A 0.37 kW motor drives a worm reducer through one V-belt at 4:1. Design the pulley on the motor's shaft.

- Shaft: 14 mm in diameter, 30 mm long from its shoulder, with a 5 mm wide key.
- Belt: raw-edge notched, section ZX, 10 mm wide and 6 mm high. Its middle runs 8 mm from the shaft's shoulder.
- The driven pulley has a datum diameter of 212 mm.
- Torque up to 2.5 Nm, speed up to 1,600 rpm, both directions.
- The pulley must not creep along the shaft, and must come off with ordinary tools.
- Workshop dust; 40 a year.

The ratio fixes the datum diameter: 212/4 = 53 mm. The belt then pulls with 2.5/0.0265 = 94 N, which is light work for steel, so S235 bar is turned in one piece, 58 mm outside.

On so small a pulley the belt bends sharply and its flanks close in. ISO 4183 therefore asks for a 34 degree groove below 80 mm. It is 10 mm wide at the rim and 10 mm deep, so the belt wedges on its flanks and never touches the floor.

The rim is 16 mm wide and sits against the shoulder. That puts the belt's middle at 8 mm and keeps its pull close to the motor's bearing. A 36 mm hub, 14 mm long, fills the rest of the shaft.

A keyway takes the reversing torque. An M6 set screw in the hub presses on the key and stops the pulley creeping.

The model, in FreeCAD:

```python
"""Small pulley."""

import math

import FreeCAD as App
import Part
from FreeCAD import Vector

EDGE = 1  # twice the chamfer on rim, hub and bore
BELT_W = 10
BELT_ABOVE = 2.5
SMALL_PULLEY = 53
SMALL_GROOVE = 34
GROOVE_DEPTH, PULLEY_RIM, PULLEY_HUB, SET_SCREW = 10, 16, 14, 6
SMALL_HUB = 36
SMALL_KEY = (5, 2.3)
MOTOR_D = 14


def revolved(*points):
    """A piece turned about z from its half section (radius, z)."""
    corners = [Vector(x, 0, z) for x, z in points]
    profile = Part.Face(Part.makePolygon(corners + corners[:1]))
    return profile.revolve(Vector(0, 0, 0), Vector(0, 0, 1), 360)


def keyed_bore(d, length, key_w, key_depth):
    """A bore with lead-ins and a keyway toward +x, from z = 0 up."""
    r = d / 2
    bore = revolved((0, 0), (r + EDGE / 2, 0), (r, EDGE / 2), (r, length - EDGE / 2), (r + EDGE / 2, length), (0, length))
    keyway = Part.makeBox(r + key_depth, key_w, length, Vector(0, -key_w / 2, 0))
    return bore.fuse(keyway).removeSplitter()


PULLEY_L = PULLEY_RIM + PULLEY_HUB


def groove_floor(angle):
    return BELT_W - 2 * GROOVE_DEPTH * math.tan(math.radians(angle / 2))


datum = SMALL_PULLEY
angle = SMALL_GROOVE
hub = SMALL_HUB
bore = MOTOR_D
key = SMALL_KEY

r, middle, c, floor = datum / 2 + BELT_ABOVE, PULLEY_RIM / 2, EDGE / 2, groove_floor(angle)
groove = [(r, middle - BELT_W / 2), (r - GROOVE_DEPTH, middle - floor / 2), (r - GROOVE_DEPTH, middle + floor / 2), (r, middle + BELT_W / 2)]
part = revolved((0, 0), (r - c, 0), (r, c), *groove, (r, PULLEY_RIM - c), (r - c, PULLEY_RIM), (hub / 2, PULLEY_RIM), (hub / 2, PULLEY_L - c), (hub / 2 - c, PULLEY_L), (0, PULLEY_L))
part = part.cut(keyed_bore(bore, PULLEY_L, *key))
screw_hole = Part.makeCylinder(SET_SCREW / 2, hub / 2, Vector(0, 0, PULLEY_RIM + PULLEY_HUB / 2), Vector(1, 0, 0))
part = part.cut(screw_hole)

result = part.removeSplitter()
Part.show(result)
```
